- Takes a gas ram's push into a combat robot's throwing arm. Two ribs share 30 kN, one each side of the ram's eye.
- Datum: hinge axis. Sizes in mm, forward and up (+) or down (-).
- Hinge tube: 40 diameter, at 0, 0.
- Ram pin: 25 diameter, at 148.5, +21.
- Stop-rope tube: 25 diameter, at 479, -181.
- Return-cord hook: 12 mm hole, at 250, +20.
- Arm skin's underside: level at +64.5 from 91 to 304 forward; then down at 47° ahead and at 35° behind.
- With the arm opened 42°, a 16 mm safety bar must prop it through the rib, at 37.5 forward, -39.
- Cylinder head: from 111 to 205 forward, stay above -20.
- Light, because it moves; shock-loaded.
- Two a year.

The rib has to join five axes to the skin in one plane, so I cut it whole from 6 mm S355 and weld it to skin and tubes. Each rib takes 15 kN at the pin: 15,000 / (25 × 6) = 100 MPa in bearing. There is 31 mm of steel above the pin hole and 20 mm below, and the lower edge stops at -12, clear of the cylinder head.

Its top follows the skin over both bends. Ahead it runs 345 mm down the slope, past the rope tube, then ends. Round the hinge tube it keeps a 28 mm radius. A rounded horn hangs below, with a 17.5 mm hole 54 mm from the hinge, which comes to the safety bar's line at 42°.

Tube holes have 0.3 mm of play for welding. The pin holes are cut small and reamed through both ribs after welding, so the pin runs true. Five round windows lighten the plate.

CAD program (OpenSCAD, mm):

```openscad
// Arm rib, with the arm shut. The sketch's x runs rearward and its y up (Y and Z in the names); the hinge axis is at (345, 380).

$fn = 96;
eps = 0.01;

SKIN = 2.5;
THICK = 6;
ARM_TOP = 447;
KNEE_Y = 40;
BACK_Y = 255;
ARM_SLOPE = 47;
BACK_SLOPE = 35;
BACK_L = 70;
ARM_BEND_R = 6;
CHEEK_Z = 368;
HINGE_Y = 345;
HINGE_Z = 380;
HINGE = [HINGE_Y, HINGE_Z];
PIN_D = 25;
TUBE_D = 40;
RIB_RING = 28;
RIB_HEEL_Y = 85;
RIB_HEEL_R = 40;
RIB_TOE = [[318, 64], [345, 25], [345, SKIN]];  // down the slope and under it
RIB_WINDOWS = [[[55, 43], 42], [[120, 40], 40], [[182, 37], 36], [[240, 34], 32]];
REAR_WINDOW = [[268, 404], 36];
CORD_AT = [95, 400];
HOOK_D = 12;
ROD_PIN = polar(150, 172, HINGE);
TETHER_DOWN = [300, 42];
TETHER_TUBE_D = 25;
WELD_PLAY = 0.3;
LOCK_HOLE_D = 17.5;
HORN_REACH = 54;
HORN_ANGLE = 268;
HORN_R = 15;
HORN = polar(HORN_REACH, HORN_ANGLE, HINGE);

function polar(radius, degrees, centre = [0, 0]) =
    centre + radius * [cos(degrees), sin(degrees)];

function arc(radius, from, to, centre, steps = 16) =
    [for (i = [0:steps]) polar(radius, from + (to - from) * i / steps, centre)];

// So far down the arm's slope from its knee, and so deep under its outer face: p = [down, depth].
function on_arm(p) =
    polar(p[1], ARM_SLOPE - 90, polar(-p[0], ARM_SLOPE, [KNEE_Y, ARM_TOP]));

// Knee, back and tail of the arm, so deep under its outer face.
function arm_knee(depth) = [KNEE_Y + depth * tan(ARM_SLOPE / 2), ARM_TOP - depth];
function arm_back(depth) = [BACK_Y - depth * tan(BACK_SLOPE / 2), ARM_TOP - depth];
function arm_tail(depth) =
    polar(depth, -BACK_SLOPE - 90, polar(BACK_L, -BACK_SLOPE, [BACK_Y, ARM_TOP]));

TETHER_AT = on_arm(TETHER_DOWN);

module hole(diameter, centre) {
    translate([centre[0], centre[1], -eps])
        cylinder(d = diameter, h = THICK + 2 * eps);
}

module side() {
    bend = SKIN + ARM_BEND_R;  // depth of the bends' centres
    toe = on_arm(RIB_TOE[0]);
    heel_turn = atan2(CHEEK_Z - toe[1], RIB_HEEL_Y - toe[0]);
    heel_centre = [RIB_HEEL_Y + RIB_HEEL_R * tan(heel_turn / 2), CHEEK_Z - RIB_HEEL_R];

    polygon(concat(
        arc(ARM_BEND_R, 90 + ARM_SLOPE, 90, arm_knee(bend)),
        arc(ARM_BEND_R, 90, 90 - BACK_SLOPE, arm_back(bend)),
        [
            arm_tail(SKIN),
            polar(RIB_RING, 100, HINGE),
            polar(RIB_RING, 250, HINGE),
            [BACK_Y + 25, CHEEK_Z]
        ],
        arc(RIB_HEEL_R, 90, 90 + heel_turn, heel_centre),
        [for (p = RIB_TOE) on_arm(p)]
    ));

    // hinge ring and horn
    hull() {
        translate(HINGE) circle(RIB_RING);
        translate(HORN) circle(HORN_R);
    }
}

difference() {
    linear_extrude(THICK) side();

    hole(LOCK_HOLE_D, HORN);
    hole(TUBE_D + WELD_PLAY, HINGE);
    hole(TETHER_TUBE_D + WELD_PLAY, TETHER_AT);
    hole(PIN_D, ROD_PIN);
    hole(HOOK_D, CORD_AT);
    hole(REAR_WINDOW[1], REAR_WINDOW[0]);
    for (w = RIB_WINDOWS)
        hole(w[1], on_arm(w[0]));
}
```
